Design the piece that closes the outlet joint of a laboratory burette and carries its spout arm. Distances are from the end face of the outlet valve.
- Valve: male thread M12 x 1 from 15 to 5 mm behind the face, then a 9 mm hexagon.
- Ferrule, standing on the face around a 4 mm tube: 7.2 mm across for 0.6 mm, then a cone at 20° to the axis, 3.6 mm long in all. It must be squeezed onto tube and valve, and hold 5 bar.
- Housing: a bore of 20.2 to 20.4 mm surrounds the valve and ends 13 mm behind the face. It may steady the part.
- Spout arm: starts 9 mm in front of the face. Its socket is 16 mm across and 7.5 mm deep, with a 16.7 mm groove 4.4 to 5.2 mm deep. The arm must not turn while the joint is tightened.
- A cap pulled off the tip loads the arm with 18 N downward, 90 mm in front of the face.
- Worked by hand, without tools; steamed at 121 °C. Yearly need: 2,000.

One moulding in PP does both jobs: a nut at the rear and a spigot for the arm in front. PP bears the steam, and the thread opens to one end, so it comes off an unscrewing core.

The M12 thread engages over 8 mm. In front of it a 20° cone matches the ferrule and presses it on the tube and the valve. At 5 bar the ferrule pushes back with only 0.5 x π x 3.6² = 20 N.

The body is 19.7 mm across at the rear and reaches 8 mm into the housing's bore with 0.3 to 0.4 mm of clearance, so the bore steadies it. Eight flutes for the fingers start outside the bore.

The spigot is 16.1 mm across, with a bead that snaps into the arm's groove. The nut can turn there while the arm stays still. At the spigot's root the cap's pull gives 18 x 81 / 281 = 5.2 MPa.

CAD program (CadQuery, mm):

```python
"""Union nut. Its cone closes a ferrule on the discharge tube and presses it on the valve's end; the housing's bore steadies it, and it turns in the arm's groove. z runs forward from its rear end; the valve's end face is at z = 21."""

from math import radians, tan
import cadquery as cq

PRESS = 0.04
BLOCK_R = 19
POCKET = 11.5
SEAT_H = 1.5
OUTLET_L = 40
NUT_D = 12
FERRULE_R, FERRULE_LAND, FERRULE_L, FERRULE_SLOPE = 3.6, 0.6, 3.6, tan(radians(20))
SPOUT_Y = 36
NUT_Y, NUT_L, NUT_R, SPIGOT_R, SPIGOT_L = 28, 30, 9.85, 8, 7
UNION_THREAD, BARB_Z, BARB = (8, 18), 4, 0.35


def rod(d, start, end, draft=0.0):
    """An upright round, start above end; with draft it narrows from start to end."""
    r, length = d / 2, start - end
    return cq.Solid.makeCone(r - length * tan(radians(draft)), r, length, pnt=cq.Vector(0, 0, end))


SPOUT_FLOOR = BLOCK_R - POCKET
OUTLET_Y = SPOUT_FLOOR + SEAT_H
FERRULE_Z = OUTLET_Y + OUTLET_L - NUT_Y
NUT_FLOOR, NUT_THROAT = FERRULE_Z + FERRULE_LAND + 0.3, FERRULE_Z + FERRULE_L + 0.4


def ferrule_cone(z):
    """A point of the ferrule's cone, along the union nut."""
    return FERRULE_R - FERRULE_SLOPE * (z - FERRULE_Z - FERRULE_LAND), z


(start, stop), end, r, barb = UNION_THREAD, NUT_L + SPIGOT_L, SPIGOT_R + PRESS, NUT_L + BARB_Z
nut = (
    cq.Workplane("XZ")
    .polyline([(NUT_D / 2 + 0.4, 0), (NUT_R, 0), (NUT_R - 0.35, NUT_L), (r, NUT_L), (r - 0.04, barb), (SPIGOT_R + BARB, barb + 0.4), (SPIGOT_R + BARB, barb + 0.8), (r - 0.5, end),
               (r - 1.9, end), (r - 2.1, NUT_THROAT + 1.5), ferrule_cone(NUT_THROAT), ferrule_cone(NUT_FLOOR), (5.5, NUT_FLOOR),
               (5.55, stop), (NUT_D / 2, stop), (NUT_D / 2, start), (NUT_D / 2 + 0.3, start - 0.3)])
    .close()
    .revolve(360, (0, 0, 0), (0, 1, 0))
)
flute = rod(5.4, NUT_L, SPOUT_Y - NUT_Y + 3, draft=0.6)
flutes = (
    cq.Workplane("XY")
    .polarArray(NUT_R + 1.55, 22.5, 360, 8)
    .eachpoint(lambda loc: flute.moved(loc))
)

result = nut.cut(flutes)
```
